A small hydraulic cylinder tilts the loader's bucket. I'm after the pin that joins its rod eye to the bucket's coupler; two per loader, 600 a year.

Along the pin, from the inner face of the inner rib: this rib fills 0 to 1.9 mm and is threaded M2.5. The brass eye fills 2.2 to 7.2 mm, with a 3 mm bore. The outer rib fills 7.5 to 9.4 mm, also bored 3 mm. The pin goes in from the outer side, where it can be reached with a hexagon key.

The cylinder pushes with up to 57 N while the coupler swings through 126°. When the bucket is rolled right back, the arm's edge comes within 2.7 mm of the pin's axis, just outside the outer rib.

A turned shoulder pin suits this: one piece is journal, screw and head. I take free-cutting steel 11SMnPb30, blackened; it runs against brass.

The shank is 2.95 mm for the 3 mm bores and 6.6 mm long. It carries the outer rib and 4.4 of the eye's 5 mm. Then come a 1.9 mm neck, 0.9 mm long, as run-out for the thread, and 1.9 mm of M2.5, exactly the inner rib's thickness, so nothing stands out on the far side. The pin goes in with removable thread locker, as the swinging eye could otherwise unscrew it.

The head is 4.2 mm across and passes the arm's edge with 0.6 mm to spare. At 1.6 mm high it has room for a 2 mm hexagon socket.

The neck is the weak place. With supports at the ribs' middles, 28 N acts 1.85 mm from it: 52 N·mm over 0.67 mm³ is 78 MPa, low for this steel.

The model, in FreeCAD:

```python
"""Eye pin. Its origin lies under the head, on the outer rib's outer face, 9.4 mm from the inner rib's inner face; z points outward, to the head."""

import FreeCAD as App
import Part
from FreeCAD import Vector
from math import cos, radians, sin, tan

PLATE = 1.9
PIN_SHANK = 2.95
PIN_HEAD = 4.2
PIN_HEAD_H = 1.6
PIN_SOCKET = 2
PIN_SOCKET_D = 1
PIN_THREAD = 2.5
PIN_NECK = 1.9
THREAD_RELIEF = 0.9
RIB_Y = (21.9, 29.4)


def turned(*profile):
    """A turned piece: its half section (radius, z), revolved about z."""
    points = [Vector(r, 0, z) for r, z in profile]
    section = Part.Face(Part.makePolygon(points + points[:1]))
    return section.revolve(Vector(0, 0, 0), Vector(0, 0, 1), 360)


EYE_PIN = RIB_Y[1] - RIB_Y[0] - THREAD_RELIEF
shank = EYE_PIN
screwed = THREAD_RELIEF + PLATE

neck, tip = -shank - THREAD_RELIEF, -shank - screwed
pin = turned((0, PIN_HEAD_H), (PIN_HEAD / 2 - 0.3, PIN_HEAD_H), (PIN_HEAD / 2, PIN_HEAD_H - 0.3), (PIN_HEAD / 2, 0), (PIN_SHANK / 2, 0), (PIN_SHANK / 2, -shank), (PIN_NECK / 2, -shank),
             (PIN_NECK / 2, neck), (PIN_THREAD / 2, neck), (PIN_THREAD / 2, tip + 0.3), (PIN_THREAD / 2 - 0.3, tip), (0, tip))

corner = PIN_SOCKET / 2 / cos(radians(30))
hexagon = [Vector(corner * cos(radians(60 * k)), corner * sin(radians(60 * k)), PIN_HEAD_H) for k in range(6)]
socket = Part.Face(Part.makePolygon(hexagon + hexagon[:1])).extrude(Vector(0, 0, -PIN_SOCKET_D))
pin = pin.cut(socket)

drill_end = PIN_HEAD_H - PIN_SOCKET_D - 0.1
drill = turned((0, PIN_HEAD_H), (PIN_SOCKET / 2, PIN_HEAD_H), (PIN_SOCKET / 2, drill_end), (0, drill_end - PIN_SOCKET / 2 / tan(radians(59))))
pin = pin.cut(drill).removeSplitter()

result = pin
Part.show(result)
```
